In the tail of a stair-climbing robot, a slide-in battery of 4.8 kg, 250 mm long, 130 wide and 80 high, needs something to rest on and to steer it onto its plug as it is pushed home. Two upright plates face each other 261 mm apart, each with two M4 threads 40 mm apart and 9 mm below the battery's underside, centred on the battery; the pack comes in through a window in the rear plate and ends 21 mm short of the front one, where the plug's body fills part of the gap, from 2 mm above the underside's level. Once home, the pack is screwed to the rear plate by its flange, and two pins of the plug hold its front end. Its long edges are rounded by 8 mm. Forty a year are wanted, and they see jolts from steps and some damp.

The pack weighs only 47 N, so 2 mm aluminium sheet will do, laser-cut and folded, with no tool to pay for at 40 a year.

Two side lips, 16 mm high over the sheet, stand 132 mm apart inside and leave the pack 1 mm on each side. That guides it to the plug without jamming. They run for 224 mm, nearly the pack's whole length.

At each end a 60 mm wide foot folds down by 15 mm and lies flat on its plate, with two 4.5 mm holes for the M4 threads. Feet that point down leave the pack's way in free. Toward the plug the sheet narrows to the foot's width and stays below the plug's body. A window of 182 by 88 mm lightens the floor and leaves a strip along each lip, where the pack slides.

The tray measures 260.6 mm over its feet, 0.4 mm less than lies between the plates. A folded length strays by some 0.3 mm either way, so at the full 261 mm about every other tray would not go in. Now even the longest, at 260.9 mm, does. The play of 0.1 to 0.7 mm is left at the front foot, where the sheet is narrow and gives; the screws draw the feet onto the plates.

The part in build123d (millimetres):

```python
"""Battery tray.

x runs from the front plate, whose rear face stands at 380, to the rear plate at 641. y = 0 is the battery's middle,
and z = 0 the sheet's underside, 2 below the battery's. BATTERY_AT and TRAY_SCREWS count across and up in the robot instead.
"""

from functools import cache
from build123d import *

CLEAR = {3: 3.4, 4: 4.5, 5: 5.5, 6: 6.6, 8: 9}
CROSS_T = 10
MID_X = 370
TAIL_X = 641
BATTERY = (250, 130, 80)
BATTERY_AT = (-100, 52)
TRAY_T, TRAY_LIP, TRAY_FOOT, TRAY_SCREWS = 2, 18, (60, 15), [(BATTERY_AT[0] + y, 43) for y in (-20, 20)]
TRAY_PLAY = 0.4  # between the front foot and its plate, for the scatter of the folded length; the screws close it
DOWN = (Align.CENTER, Align.CENTER, Align.MAX)


def facing(point, way, x_dir=None):
    """A place whose z points the given way."""
    return Location(Plane(point, x_dir=x_dir, z_dir=way))


def drilled(d, depth):
    Cylinder(d / 2, depth, align=DOWN, mode=Mode.SUBTRACT)


def outline(points, radius=0):
    """A polygon; a third number, or radius, rounds a corner."""
    flat = [p[:2] for p in points]
    turns_left = sum(a[0] * b[1] - a[1] * b[0] for a, b in zip(flat, flat[1:] + flat[:1])) > 0
    with BuildSketch() as shape:
        Polygon(*(flat if turns_left else flat[::-1]), align=None)
        for x, y, *own in points:
            if r := own[0] if own else radius:
                fillet(shape.vertices().sort_by_distance((x, y, 0))[0], r)
    return shape.sketch


def window(x0, y0, x1, y1, radius=12):
    return outline([(x0, y0), (x1, y0), (x1, y1), (x0, y1)], radius)


def prism(shape, plane, start, end):
    """An outline on a plane, drawn out from start to end along the plane's normal."""
    return extrude(plane.offset(start) * shape, end - start, dir=plane.z_dir, mode=Mode.PRIVATE)


def folded(path, thickness, radius):
    """Section of a bent strip: the metal lies to the left of the path; radius is inside each bend."""
    points = [Vector(*p) for p in path]
    ways = [(b - a).normalized() for a, b in zip(points, points[1:])]
    lefts = [Vector(-w.Y, w.X) for w in ways]
    near, far = [(*path[0], 0)], [(*tuple(points[0] + lefts[0] * thickness)[:2], 0)]
    for p, before, after in zip(points[1:], lefts, lefts[1:]):
        q = p + (before + after) * (thickness / (1 + before.dot(after)))
        inward = before.cross(after).Z > 0
        near.append((p.X, p.Y, radius + thickness * inward))
        far.append((q.X, q.Y, radius + thickness * (not inward)))
    return outline(near + [(*path[-1], 0), (*tuple(points[-1] + lefts[-1] * thickness)[:2], 0)] + far[::-1])


def flange(a, b, thickness, height):
    """Folded up from the edge a to b of a web on z = 0, which lies to the left of that edge."""
    along = (Vector(*b) - Vector(*a)).normalized()
    section = folded([(-1, 0), (2 * thickness, 0), (2 * thickness, height)], thickness, thickness)
    plane = Plane(Vector(*b), x_dir=(along.Y, -along.X, 0), z_dir=-along)
    return prism(section, plane, 0, (Vector(*b) - Vector(*a)).length)


@cache
def make_battery_tray():
    front, back, side, foot = MID_X + CROSS_T + TRAY_PLAY + 2 * TRAY_T, TAIL_X - 2 * TRAY_T, BATTERY[1] / 2 + 1 - TRAY_T, TRAY_FOOT[0] / 2
    start = TAIL_X + CROSS_T - BATTERY[0] + 4
    half = [(front, foot), (front + 6, foot), (start - 6, side - 4), (start, side - 4), (start, side), (back - 8, side), (back - 8, foot), (back, foot)]
    with BuildPart() as tray:  # its lips guide the pack onto the plug
        with BuildSketch():
            add(outline(half + [(x, -y) for x, y in reversed(half)]))
            add(window(start + 20, 20 - side, back - 30, side - 20), mode=Mode.SUBTRACT)
        extrude(amount=TRAY_T)
        for a, b in (((start, -side), (back - 8, -side)), ((back - 8, side), (start, side))):
            add(flange(a, b, TRAY_T, TRAY_LIP))
        for a, b in (((back, -foot), (back, foot)), ((front, foot), (front, -foot))):
            add(mirror(flange(a, b, TRAY_T, TRAY_FOOT[1]), Plane.XY.offset(TRAY_T / 2), mode=Mode.PRIVATE))
        with Locations([facing((TAIL_X, y - BATTERY_AT[0], z - BATTERY_AT[1] + TRAY_T), (1, 0, 0)) for y, z in TRAY_SCREWS]):
            drilled(CLEAR[4], TAIL_X - MID_X)
    return tray.part


result = make_battery_tray()
```
